A desktop robot drives on two 42 mm wheels over smooth, dusty table tops. Each is pressed down with only 2.1 N and must pull up to 1.2 N, so grip matters most. Positions run from the wheel's mid-plane, outward positive. The hub has a knurled seat 32 mm across from −3.5 to 0.8 mm, then a neck 25 mm across up to 3.0 mm. A cap 26.5 mm across and 1.1 mm thick is pressed on against the neck's end after the tyre is fitted. The wheel arch is 45.2 mm across round the axle and narrows to 44 mm between 2 and 3 mm; the wheel can rise 1 mm in it. Two tyres a robot make 300 a year, and a simple hand-loaded tool is allowed.

Pulling 1.2 N under 2.1 N asks for a friction of 0.57, which points to natural rubber. It is pressed and cured in a two-part mould.

The bores are moulded 2.5% under size, 31.2 mm for the seat and 24.4 mm for the neck, so the stretched tyre grips the knurl. But rubber keeps its volume, so the outside grows too: moulded at 42 mm across, it would reach √(21² − 15.6² + 16²) = 21.3 mm in radius. The fitted tyre would thus be about 42.6 mm across instead of 42 mm, and the axle would stand 0.3 mm higher, which would leave only 0.7 mm of the 1 mm rise. So the outside is moulded √(21² − 16² + 15.6²) = 20.7 mm in radius, or 41.4 mm across, and grows to 42 mm on the hub. An inner web 2.2 mm thick drops behind the hub's step. The cap overlaps it by 0.75 mm, so the tyre cannot walk off sideways.

The tyre is 8 mm wide with 3.2 mm shoulder radii. Square shoulders would touch the arch's lip when the wheel rises 1 mm.

Each shoulder has 14 notches, 1 mm deep and staggered from side to side. A 2 mm rib stays whole between the two rows and carries the mould's parting line, so each row draws freely with its own half.

CAD program (build123d, mm):

```python
"""Tyre."""

from math import cos, radians, sin
from build123d import *

def polar(r, angle):
    return r * cos(radians(angle)), r * sin(radians(angle))


WHEEL_R = 21  # with the tyre stretched over the hub
WHEEL_W = 8
CAP_D = 26.5
NOTCHES, NOTCH_R, NOTCH_DEPTH, SHOULDER_R = 14, 6, 1, 3.2
TREAD_RIB = 2
HUB_D = 32
HUB_NECK_D = 25
HUB_STEP = 0.8
HUB_FACE = 3
TYRE_STRETCH = 0.025  # the share by which the tyre's bores are moulded under size


def level(z):
    return z if isinstance(z, Plane) else Plane.XY.offset(z)


def discs(points, d, z=0):
    with BuildSketch(level(z)) as circles:
        with Locations(points):
            Circle(d / 2)
    return circles.sketch


half, hub_r, neck_r, cap_r = WHEEL_W / 2, HUB_D / 2 * (1 - TYRE_STRETCH), HUB_NECK_D / 2 * (1 - TYRE_STRETCH), CAP_D / 2 + 0.1
tread_r = (WHEEL_R**2 - (HUB_D / 2) ** 2 + hub_r**2) ** 0.5  # as moulded; rubber keeps its volume, so it grows to WHEEL_R on the hub
with BuildPart() as tyre:
    with BuildSketch(Plane.XZ) as profile:
        Polygon((hub_r, -half), (tread_r, -half), (tread_r, half), (cap_r, half), (cap_r, HUB_FACE), (neck_r, HUB_FACE), (neck_r, HUB_STEP), (hub_r, HUB_STEP), align=None)
        fillet(profile.vertices().group_by(Axis.X)[-1], SHOULDER_R)
        fillet(profile.vertices().sort_by_distance((cap_r, half, 0))[0], 0.7)
    revolve()
    # notches in both shoulders, staggered
    for side, turn in ((1, 180 / NOTCHES), (-1, 0)):
        notches = [polar(tread_r + NOTCH_R - NOTCH_DEPTH, 90 + turn + 360 * k / NOTCHES) for k in range(NOTCHES)]
        extrude(discs(notches, 2 * NOTCH_R, side * TREAD_RIB / 2), side * half, mode=Mode.SUBTRACT)

result = tyre.part
```
